- Joins a drone's rear arms, side tubes, legs and battery; houses the power board.
- Datum, mm: x from the centreline, y aft, z above ground. Both sides alike.
- Arm forks: face 72 high, through (188, 187, 587), turned 41.4° aft from sideways, 2° down, top leaning 9° aft. Four M6, 21 above and below, 10 aft and 22 forward of a 24 cable way's centre.
- Side tubes: 25 wide, 50 high, at x = 162.5, rising 13° aft and ending at y 145, z 572. Three M6 each from below.
- Battery: 12 kg, 280 wide, reaching y = 184. Its guides screw on at x = 85.
- Legs: M5 at (130, 226) and (166, 182), underside z = 542.
- Board: 212 x 58, centred at y = 226, z = 556. Lid at z = 630.
- Radar behind, at z = 568. The tail cover over it takes an M4 at x = 90, z = 590.
- Each arm lifts up to 414 N, 794 from its fork face.
- Hosed down daily. 20,000 a year.

The brief asks for one stiff, dry box with many screw seats. At 20,000 a year a die casting in A380 gives walls, bosses and ribs together; only the holes are drilled and tapped.

The box is open upward, so the die pulls straight out with 2° draft and the lid closes it. In plan it is a U: two horns reach forward on either side of the battery and hold the side tubes on 5 mm floors. The lid ends where the horns begin, at y = 130; there a dam of silicone sealant round each tube shuts the box.

General walls are 3.5 mm. The walls under the arm forks are 9 mm, to give the M6 screws thread. At full lift, 414 N x 794 mm is 329 N·m, which puts about 2.7 kN in each of the two most loaded screws. That moment turns a corner on its way to the horn, so the outer corner is thickened to 6.5 to 7 mm.

Ribs inside the walls give the guide, radar and tail cover screws their thread. Two 4 mm holes drain the floor. Paint protects the casting from fertiliser.

CAD program (build123d, mm):

```python
"""Rear frame."""

from collections import namedtuple
from math import radians, tan
from build123d import *

EX = Vector(1, 0, 0)
EY = Vector(0, 1, 0)
EZ = Vector(0, 0, 1)
ADD, CUT, KEEP = Mode.ADD, Mode.SUBTRACT, Mode.INTERSECT
SIDES = (1, -1)
FLIP = Rot(180, 0, 0)
SHUT_OFF = 3.5  # the lean of an edge along which the halves of a mould shut on each other
PITCH = {3: 0.5, 4: 0.7, 5: 0.8, 6: 1, 8: 1.25}  # ISO 261 coarse
ARM_LENGTH = 770
FRONT_ARM = ((197, -360, 472), -27.5, 8.5, -5, 7, 116)
REAR_ARM = ((206, 203, 586), 41.4, -2, -9, -9, 133)
FORK_BACK = -24
FORK_SCREWS = [(y, s * 21) for y in (-10, 22) for s in SIDES]
RAIL = Pos(0, -305, 468) * Rot(13, 0, 0)
RAIL_X = 162.5
RAIL_H = 50
RAIL_LENGTH = 462
RAIL_SCREWS, HORN_ROOF = (12, 38, 64), 5  # from each end
FRAME_WALL, END_WALL, CABLE_HOLE = 3.5, 9, 24
FRONT_Z = (424, 512)
REAR_Y, REAR_Z, REAR_DRAFT, HORN_ROOT, HORN_HALF = (188, 264), (542, 630), 2, 130, 19.5
REAR_HAUNCH = [(198, HORN_ROOT), (216, HORN_ROOT), (216, 160), (207.5, 160), (207.5, 137, 5), (198, 137)]  # in plan, at the rim
POWER_Z = 556
POWER_SCREWS = [(sx * x, y) for sx in SIDES for x, y in ((101, -24), (101, 24), (25, -24))]
BATTERY_LEDGE = 655
GUIDE_X = 85
GUIDE_SCREWS = (40, 90)
TAIL_SCREWS = [(s * 90, 590) for s in SIDES]
LATCH_SCREWS = [(115, 196), (115, 256)]
LID_SCREWS = [(s * x, y) for s in SIDES for x, y in (*LATCH_SCREWS, (196, 138))]


def lean(angle):
    return tan(radians(angle))


def spot(place, *point):
    """Where a point of a placed piece lies."""
    return (place * Pos(Vector(*point))).position


def way(place, direction):
    return spot(place, direction) - place.position


def facing(point, direction, x_dir=None):
    """The place at a point whose z axis looks along a direction."""
    return Plane(origin=Vector(point), x_dir=x_dir, z_dir=Vector(direction)).location


def level(z):
    return Pos(0, 0, z)


def flat(points, side=1):
    return [(p[0], -side * p[1], *p[2:]) for p in points]


def mirrored(half):
    """A whole outline from its +x half."""
    return [*half, *[(-p[0], *p[1:]) for p in reversed(half)]]


def outline(points, r=0):
    """A polygon; a third number rounds that corner, and r the others."""
    with BuildSketch() as sketch:
        Polygon(*[tuple(p[:2]) for p in points], align=None)
        for p in points:
            if radius := p[2] if len(p) > 2 else r:
                fillet(sketch.vertices().sort_by_distance((p[0], p[1], 0))[0], radius)
    return sketch.sketch


def oblong(x0, x1, y0, y1, r=0):
    return outline([(x0, y0), (x1, y0), (x1, y1), (x0, y1)], r)


def centred(length, width, r=0):
    return oblong(-length / 2, length / 2, -width / 2, width / 2, r)


def pad(sketch, place, height, taper=0, mode=ADD, foot_r=0, end_r=0):
    """Extrudes a sketch from a place, narrowing by the taper, and rounds the edges of its foot or its end."""
    with BuildPart() as feature:
        extrude(sketch, height, dir=EZ)
        if taper:
            draft(feature.faces().filter_by(Plane.XY, reverse=True), Plane.XY, taper)
        for k, r in ((0, foot_r), (-1, end_r)):
            if r:
                fillet(feature.faces().sort_by(Axis.Z)[k].edges(), r)
    add(place * feature.part, mode=mode)


def turned(profile, place=Location(), mode=ADD):
    """Revolves a profile of (radius, z)."""
    with BuildPart() as feature:
        revolve(Plane.XZ * outline(profile), Axis.Z)
    add(place * feature.part, mode=mode)


def peg(at, direction, d, height, draft=0, mode=ADD):
    """A round boss or hole of diameter d at its foot, narrowing by the draft."""
    turned([(0, 0), (d / 2, 0), (d / 2 - height * lean(draft), height), (0, height)], facing(at, direction), mode)


def trim(point, normal):
    """Cuts off all that lies beyond a plane."""
    split(bisect_by=Plane(Vector(point), z_dir=Vector(normal)), keep=Keep.BOTTOM)


def on_facet(facet, x, y=None, z=None, inset=0):
    """The place on a facet at x and y, or x and z, looking outward."""
    n = Vector(facet[1]).normalized()
    reach = n.dot(Vector(facet[0])) - n.X * x
    point = Vector(x, y, (reach - n.Y * y) / n.Z) if z is None else Vector(x, (reach - n.Z * z) / n.Y, z)
    return facing(point - n * inset, n, EX - n * n.X)


Drilled = namedtuple("Drilled", "at along d depth tap tap_depth ream sink", defaults=(0, 0, 0, 0))


def plain(place, d, depth, sink=0):
    """A hole that goes into the face at a place, against its z axis."""
    return Drilled(place.position, way(place, -EZ), d, depth, sink=sink)


def tapped(place, size, depth):
    return plain(place, round(size - PITCH[size], 2), depth + 3 * PITCH[size])._replace(tap=size, tap_depth=depth)


def drill(holes):
    for h in holes:
        r = (h.ream or h.d) / 2
        mouth = [(h.tap / 2, -1), (h.tap / 2, h.tap_depth), (r, h.tap_depth)] if h.tap else [(r, -1)]
        if h.sink:
            mouth = [(h.sink / 2, -1), (h.sink / 2, 0), (r, h.sink / 2 - r)]
        turned([(0, -1), *mouth, (r, h.depth), (0, h.depth + 0.6 * r)], facing(h.at, h.along), CUT)


Arm = namedtuple("Arm", "name side front upright hinge pod fold")


def lay_arm(name, side, sizes):
    (x, y, z), heading, rise, hinge_twist, pod_twist, fold = sizes
    axis = Pos(side * x, y, z) * Rot(0, 0, heading if side > 0 else 180 - heading) * Rot(0, -rise, 0)
    upright, front = axis * Rot(side * hinge_twist, 0, 0), y < 0
    hinge = upright if front == (side > 0) else upright * FLIP
    return Arm(name, side, front, upright, hinge, axis * Pos(ARM_LENGTH, 0, 0) * Rot(side * pod_twist, 0, 0), fold)


ARMS = [lay_arm("front left", 1, FRONT_ARM), lay_arm("front right", -1, FRONT_ARM),
        lay_arm("rear left", 1, REAR_ARM), lay_arm("rear right", -1, REAR_ARM)]
REAR_ARMS = ARMS[2:]
BAY_WALL = facing((0, REAR_Y[0], REAR_Z[1]), (0, -1, -lean(REAR_DRAFT)), EX)
TAIL_WALL = facing((0, REAR_Y[1], REAR_Z[1]), (0, 1, -lean(REAR_DRAFT)), EX)
POWER = Pos(0, sum(REAR_Y) / 2, POWER_Z)
GUIDES = [BAY_WALL * Pos(s * GUIDE_X, BATTERY_LEDGE - REAR_Z[1], 0) for s in SIDES]


def leg_screws(arm):
    points, z = (((133, -382), (136, -320)), FRONT_Z[0]) if arm.front else (((130, 226), (166, 182)), REAR_Z[0])
    return [Pos(arm.side * x, y, z) * FLIP for x, y in points]


REAR_RAIL_SCREWS = [RAIL * Pos(s * RAIL_X, RAIL_LENGTH - y, -RAIL_H / 2 - HORN_ROOF) * FLIP for s in SIDES for y in RAIL_SCREWS]


def along_arm(x):
    return facing((x, 0, 0), EX, EY)


def end_face(arm, inset=0):
    return spot(arm.hinge, FORK_BACK - inset, 0, 0), way(arm.hinge, EX)


def hinge_holes(arm):
    face = lambda y, z: arm.hinge * facing((FORK_BACK, y, z), EX)
    return [plain(face(0, 0), CABLE_HOLE, END_WALL + 1), *[tapped(face(y, z), 6, END_WALL + 2)._replace(depth=END_WALL + 3.5) for y, z in FORK_SCREWS]]


LEDGE_T = 8.5


def screw_flute(x, y, outward, z, up, width, height):
    """A flute in a frame's wall, widening away from the ledge that takes a screw; outward: along y."""
    with BuildPart() as flute:
        pad(oblong(-width / 2, 20, -width / 2, width / 2, width / 2 - 0.5), facing((x, y, z), EZ * up, EY * outward), height, -1)
    return flute.part


REAR_LEDGES = [(x, y, 1 if y > sum(REAR_Y) / 2 else -1) for x, y in LID_SCREWS]


def rear_corners(wall, horn_end):
    """The rear frame's rim: a U round the battery."""
    face = end_face(ARMS[2], END_WALL if wall else 0)
    inner, outer = RAIL_X - HORN_HALF + wall, RAIL_X + HORN_HALF - wall
    (point, normal), back, side = face, REAR_Y[1] - wall, 214 - wall
    x_back = point.X - (normal.Y * (back - point.Y) + normal.Z * (REAR_Z[1] - point.Z)) / normal.X
    horn = [(outer, horn_end), (outer, HORN_ROOT + wall, 5)] if horn_end < HORN_ROOT else []
    return mirrored([(120 + 0.4 * wall, REAR_Y[0] + wall, 6), (inner, 165 + 0.4 * wall, 6), (inner, horn_end), *horn,
                     (side, HORN_ROOT + wall, 5), (side, on_facet(face, side, z=REAR_Z[1]).position.Y, 5), (x_back, back, 5)])


def rear_plan(wall, horn_end):
    return outline(rear_corners(wall, horn_end))


HORN_SLOPE = ((0, HORN_ROOT - 6, REAR_Z[1]), (0, -0.6, 0.8))
REAR_HORN_END = ((0, 74, REAR_Z[1]), (0, -1, -lean(SHUT_OFF)))


def rear_body(wall):
    top, past = level(REAR_Z[1]) * FLIP, 20 if wall else 0
    with BuildPart() as body:
        pad(mirror(rear_plan(wall, REAR_HORN_END[0][1] - 2 - past), Plane.XZ, Mode.PRIVATE), top, 115, REAR_DRAFT)
        under = [spot(RAIL, 0, y, -RAIL_H / 2 - (0 if wall else HORN_ROOF)) for y in (330, RAIL_LENGTH + 2)]
        floor = REAR_Z[0] + wall
        pad(outline([(under[0].Y, under[0].Z), (under[1].Y, under[1].Z), (under[1].Y + 6, floor), (300, floor), (300, 700), (under[0].Y, 700)]),
            along_arm(-300), 600, mode=KEEP)
    return body.part


def rear_flutes():
    return [screw_flute(*ledge, REAR_Z[1] - LEDGE_T, -1, 5.5, 100) for ledge in REAR_LEDGES]


REAR_RADAR = TAIL_WALL * Pos(0, 62, 0)
REAR_RADAR_SCREWS = [REAR_RADAR * Pos(s * 56, -10, 0) for s in SIDES]
TAIL_SCREW_PLACES = [on_facet((TAIL_WALL.position, way(TAIL_WALL, EZ)), x, z=z) for x, z in TAIL_SCREWS]
REAR_WALL_SCREWS = [*[guide * Pos(0, -z, 0) for guide in GUIDES for z in GUIDE_SCREWS], *REAR_RADAR_SCREWS, *TAIL_SCREW_PLACES]
TAIL_GROMMETS = [REAR_RADAR * Pos(s * 74, -10, 0) for s in SIDES]


def rear_haunches():
    """They lead each arm's moment from the end wall round the outer corner to the horn."""
    with BuildPart() as haunches:
        pad(outline(flat(REAR_HAUNCH)), level(REAR_Z[1]) * FLIP, 100, -REAR_DRAFT)
        mirror(about=Plane.YZ)
    return haunches.part


def rear_frame_casting():
    floor = REAR_Z[0] + FRAME_WALL
    with BuildPart() as frame:
        add(rear_body(0))
        with BuildPart(mode=CUT):
            add(rear_body(FRAME_WALL))
            add(rear_haunches(), mode=CUT)
            for x, y, _ in [p.position for arm in REAR_ARMS for p in leg_screws(arm)]:
                peg((x, y, floor), EZ, 11, LEDGE_T - FRAME_WALL, 3, CUT)
            for x, y in POWER_SCREWS:
                peg((x, sum(REAR_Y) / 2 + y, floor), EZ, 8, POWER_Z - floor, 3, CUT)
            for x, y, z in [place.position for place in REAR_WALL_SCREWS]:  # ribs give the screws their thread
                pad(centred(12, 17.2), Pos(x, REAR_Y[y > sum(REAR_Y) / 2], floor), round(z) + 6 - floor, REAR_DRAFT, CUT)
            for ledge in REAR_LEDGES:
                add(screw_flute(*ledge, REAR_Z[1], -1, 10.5, 100), mode=CUT)
        add(rear_flutes(), mode=CUT)
        trim(*HORN_SLOPE)
        trim(*REAR_HORN_END)
    return frame.part


REAR_FRAME_HOLES = [
    *[hole for arm in REAR_ARMS for hole in hinge_holes(arm)],
    *[tapped(place, 5, LEDGE_T + 2) for arm in REAR_ARMS for place in leg_screws(arm)],
    *[plain(place, 6.6, HORN_ROOF + 1) for place in REAR_RAIL_SCREWS],
    *[tapped(POWER * Pos(x, y, 0), 3, 7) for x, y in POWER_SCREWS],
    *[tapped(Pos(x, y, REAR_Z[1]), 4, LEDGE_T + 2) for x, y in LID_SCREWS],
    *[tapped(place, 4, 7.4) for place in REAR_WALL_SCREWS],
    *[plain(Pos(s * 70, sum(REAR_Y) / 2, REAR_Z[0]) * FLIP, 4, 5) for s in SIDES],  # drains
    plain(REAR_RADAR * Pos(0, -26, 0), 10, 5), *[plain(place, 8, 5) for place in TAIL_GROMMETS]]

with BuildPart() as frame:
    add(rear_frame_casting())
    drill(REAR_FRAME_HOLES)

result = frame.part
```
